A delivery robot has plastic side skirts that people kick. This part ties a skirt to the steel chassis.

- It is fixed to the outer face of an upright 30 mm square steel tube with 3 mm corner radii. That face is the datum.
- The skirt's lug is 5 mm thick. It comes up from below and is held by an M5 x 10 screw, 84.7 mm out from the tube, with the lug's top 230 mm above the ground.
- The skirt's inner face is 23 mm beyond the screw, its outer face 26. The outer face is upright down to 188 mm above the ground, then curves in on a 45 mm radius towards its lower edge at 154 mm.
- A battery slides out past the tube, with its side 20.5 mm from the tube's centreline. Keep clear of it.
- A kick of 200 N on the skirt's outer face, in any direction, may go into one stay alone.
- Wet, salted pavements.
- 200 a year.

The job is a short cantilever with one threaded hole, so I cut a flat tongue from 5 mm S355 by laser, weld it to the tube and coat it with the chassis.

The width is 24 mm. That is the flat of a 30 mm tube between its 3 mm corners, so the whole root can be welded, and it leaves 8.5 mm to the passing battery. For an upright kick, 200 N x 110.7 mm = 22,100 N mm over 24 x 5²/6 = 100 mm³ gives 221 MPa. A kick that slants down and in, low on the skirt, has up to 124 mm of lever and reaches 248 MPa. That is 13 MPa over the 235 MPa yield of S235, which might be left slightly bent. So the plate is S355, which yields at 355 MPa and has 107 MPa to spare.

The M5 thread is tapped straight into the plate. After the 5 mm lug, a 10 mm screw has 5 mm left, which is just the plate's thickness. The tip ends 9 mm past the screw with rounded corners, 14 mm short of the skirt.

The model, in CadQuery:

```python
"""Flank stay. The origin is the middle of the screw hole on the underside, where the lug bears; y runs inward to the tube's outer face at y = reach, and z runs up."""

import math
import cadquery as cq

TUBE = 30
RAIL_X = 140
CROSS_Y = 103
STAY_W = 24
STAY_T = 5  # S355: a slanting kick would bend S235
STAY_D = -26
MID, CORNER_X, CORNER_Y, CORNER_R, END_BOW, SIDE_BOW = -15, 158, 326, 100, 6, 3


def sin(angle):
    return math.sin(math.radians(angle))


def cos(angle):
    return math.cos(math.radians(angle))


END_R, SIDE_R = CORNER_X / sin(END_BOW), CORNER_Y / sin(SIDE_BOW)


def skin_at(heading, d=0):
    """The point of the robot's body, seen from above, that faces a heading (0 forward, 90 left); d is the distance outside its skin."""
    h = min(abs(heading), 180 - abs(heading))
    x, y = CORNER_X, CORNER_Y
    if h < END_BOW:
        x, y = END_R * sin(h), y + END_R * (cos(h) - cos(END_BOW))
    if h > 90 - SIDE_BOW:
        x, y = x + SIDE_R * (sin(h) - cos(SIDE_BOW)), SIDE_R * cos(h)
    return math.copysign(x + (CORNER_R + d) * sin(h), heading), MID - math.copysign(y + (CORNER_R + d) * cos(h), 90 - abs(heading))


def flank_heading(y, d=0):
    return math.degrees(math.acos((MID - y) / (SIDE_R + CORNER_R + d)))


FLANK_STAY_X = round(skin_at(flank_heading(MID + CROSS_Y), STAY_D)[0], 1)
reach = FLANK_STAY_X - RAIL_X - TUBE / 2

result = (
    cq.Workplane("XY")
    .box(STAY_W, reach + 9, STAY_T, centered=(True, False, False))
    .translate((0, -9, 0))
    .edges("|Z and <Y")
    .fillet(8)
    .faces(">Z")
    .workplane(origin=(0, 0, 0))
    .hole(5)
)
```
